On the side of a press die, a removable roller rail stands in an upright square tube, 30 x 30 mm and 60 long. Something must carry that tube from a machined boss, 60 mm wide and 90 high, with two M8 threads 40 mm apart on its upright centre line. The tube's axis stands 73 mm out from the boss's face and 28 mm to one side of that centre line, with its middle level with the boss's centre. At worst the rail holds a 50 N blank 190 mm further out. The tube is welded on; the screws must stay within reach of a key. Forty a year, in drawing oil.

An angle bent once from 6 mm S235 does the job: one leaf lies on the boss, the other runs out to the tube.

The outer leaf stands on the tube's centre plane and ends 58 mm from the boss, exactly at the tube's near face. Its edge butts there, with room for a fillet on both sides. It is 70 mm high, 5 mm more than the tube at each end.

The load acts in the plane of this leaf, the stiff way. 50 N at 263 mm from the boss is 13 N·m, and a section 6 x 70 mm then sees under 3 MPa. Between the bend and the screws the same moment twists the boss leaf, the weak way: about 17 MPa, still little for S235.

The bend has an 8 mm inner radius, which ends 17 mm from the screws' centre line. A 13 mm cap head clears it by 10 mm. The blank is laser cut with its two 9 mm holes, and blackened after welding.

The part in OpenSCAD (millimetres):

```openscad
// Rail bracket, laid on its boss leaf: the origin is the centre of the boss's face, z points out of it and y up.
// POST_Y and MOUNT_Y are measured along this z, from the middle of the die.

$fn = 96;

MOUNT_Y = 492;
BEND_R = 8;
POST_Y = 565;
POST_OFF = 28;
BRACKET_T = 6;
BRACKET_H = 70;
BRACKET_TOE = 27;
BRACKET_PITCH = 40;
SLEEVE_W = 30;
M8_CLEARANCE = 9;
SIDES = [-1, 1];
eps = 0.01;

BRACKET_HOLES = [for (s = SIDES) [0, s * BRACKET_PITCH / 2]];

module bore(points, top, d, depth) {
    for (p = points)
        translate([p.x, p.y, top - depth - eps])
            cylinder(d = d, h = depth + 2 * eps);
}

function arc(centre, r, from, to, steps = $fn / 4) =
    [for (i = [0:steps])
        let (a = from + (to - from) * i / steps)
        centre + r * [cos(a), sin(a)]];

// A strip bent up from the base, with its profile in XZ.
module bent(toe, post, top, thick, width) {
    outer_x = post + thick / 2;
    outer_r = BEND_R + thick;
    centre = [outer_x - outer_r, outer_r];

    rotate([90, 0, 0])
        linear_extrude(height = width, center = true)
            polygon(concat(
                [[-toe, 0]],
                arc(centre, outer_r, -90, 0),
                [[outer_x, top], [outer_x - thick, top]],
                arc(centre, BEND_R, 0, -90),
                [[-toe, thick]]
            ));
}

module bracket() {
    difference() {
        bent(BRACKET_TOE, POST_OFF, POST_Y - MOUNT_Y - SLEEVE_W / 2, BRACKET_T, BRACKET_H);
        bore(BRACKET_HOLES, BRACKET_T, M8_CLEARANCE, BRACKET_T);
    }
}

bracket();
```
